Four splayed legs hold up an outdoor picnic table, and 12,000 are needed a year, for left and right positions alike. With the ground and the table's middle as datum, a leg's axis passes 440.8 mm out at a height of 379.5 mm and 212.9 mm out at 682 mm; at each of these points it is joined to a cross-member by two M8 bolts, 52 mm apart horizontally, and a 4 mm locating screw enters it 27 mm above the middle of the lower pair. The underside of the table top is at 730 mm and must not be pushed up by the leg, the foot stands on wet grass or paving no further out than 800 mm, and it takes about 1.3 kN downward and 100 N along the table.

The two points on the axis give a lean of 37 degrees from upright. I use a planed pine board, 85 x 28 mm, with both ends cut parallel at that angle, so the foot stands flat and the head runs level under the top. It measures 910 mm along its axis and ends at 727 mm, 3 mm below the top.

The width comes from the bolts. Set 52 mm apart horizontally, they are 21.7 mm from the leg's edges, or 2.7 bolt diameters. The upper pair is 56 mm along the grain from the end, which guards against splitting.

The lengthwise push bends the leg across its thin side: 100 N x 475 mm along its axis = 48 N·m, or about 4.8 N/mm² beside a bolt hole. The downward load bends it more, across its 85 mm side: if the ground gives no friction, 1.3 kN x 286 mm from the foot's middle out to the lower bolts = 372 N·m, or about 12 N/mm². Together that is about 17 N/mm². Pine of grade C24 has a bending strength of 24 N/mm², but wet and with people on the benches it may be counted on for only 24 x 0.7 / 1.3 = 13 N/mm², so the leg as drawn is too weak. The board must be of that grade and 105 mm wide, with the extra 20 mm on its inner edge, so that the bolts and the outer edge stay where they are. The foot's middle then lies 274 mm out from the lower bolts, and 1.3 kN x 274 mm = 356 N·m gives about 8 N/mm²; with about 4 N/mm² from the push, that is 12 N/mm².

All holes go right through, 8.5 mm for the bolts and 2.7 mm for the screw. Turned over, the same leg therefore serves the other side. Two saw cuts and one router set-up make it.

The model, in CadQuery:

```python
"""Leg. Foot toward +X; both cuts are parallel."""

from math import cos, radians, tan
import cadquery as cq

HEIGHT = 750
KNEE_ROOM = 280
BOARD_T = 28  # seat slats and all frame timber
BOARD_W = 85  # legs and beams
TOP_SLAT_T = 20
EASE = 3  # radius on all long edges
TOP_Z = HEIGHT - TOP_SLAT_T  # underside of the top
SEAT_Z = TOP_Z - KNEE_ROOM
LEAN = 37  # legs, from upright
TOE_X = 780
LEG_GAP = 3  # under the slats, so that a leg cannot prise them up and its end grain dries
LEG_TOP = TOP_Z - LEG_GAP
LEG_L = LEG_TOP / cos(radians(LEAN))
BEAM_TOP = SEAT_Z - BOARD_T
BEAM_Z = BEAM_TOP - BOARD_W / 2
TOP_BOLT_Z = LEG_TOP - 45  # seven bolt diameters along the grain from the leg's end
LEG_SCREW_Z = BEAM_Z + 27  # a sunk screw above the lower pair of bolts holds the lap while they go in
BOLT_HOLE = 8.5
BOLT_PITCH = 52
PILOT_D = 2.7


def leg_x(z):
    """Middle of a leg at height z."""
    return TOE_X - BOARD_W / 2 / cos(radians(LEAN)) - z * tan(radians(LEAN))


def bolts_x(z):
    """The two bolts through a leg at height z."""
    return [leg_x(z) - BOLT_PITCH / 2, leg_x(z) + BOLT_PITCH / 2]


LEG_PLACE = cq.Location((leg_x(LEG_TOP / 2), 0, LEG_TOP / 2), (0, 90 - LEAN, 0))


def on_leg(x, z):
    """A point of the standing leg, as (x, z) on the leg lying along X."""
    at = (LEG_PLACE.inverse * cq.Location((x, 0, z))).toTuple()[0]
    return at[0], at[2]


LEG_BOLTS = [on_leg(x, z) for z in (BEAM_Z, TOP_BOLT_Z) for x in bolts_x(z)]
LEG_PILOT = on_leg(leg_x(BEAM_Z), LEG_SCREW_Z)


def board(length, wide, high):
    """Planed stock along X, centred on the origin."""
    return cq.Workplane("XY").box(length, wide, high).edges("|X").fillet(EASE)


skew = BOARD_W * tan(radians(LEAN))
between_cuts = (
    cq.Workplane("XZ")
    .polyline([
        (-LEG_L / 2 - skew, -BOARD_W),
        (LEG_L / 2 - skew, -BOARD_W),
        (LEG_L / 2 + skew, BOARD_W),
        (-LEG_L / 2 + skew, BOARD_W),
    ])
    .close()
    .extrude(BOARD_T, both=True)
)

leg = board(LEG_L + BOARD_W, BOARD_T, BOARD_W).intersect(between_cuts)
side = cq.Workplane("XZ", origin=(0, -BOARD_T / 2, 0))
leg = leg.copyWorkplane(side).pushPoints(LEG_BOLTS).hole(BOLT_HOLE)
# through, so that one leg serves left and right
leg = leg.copyWorkplane(side).pushPoints([LEG_PILOT]).hole(PILOT_D)

result = leg
```
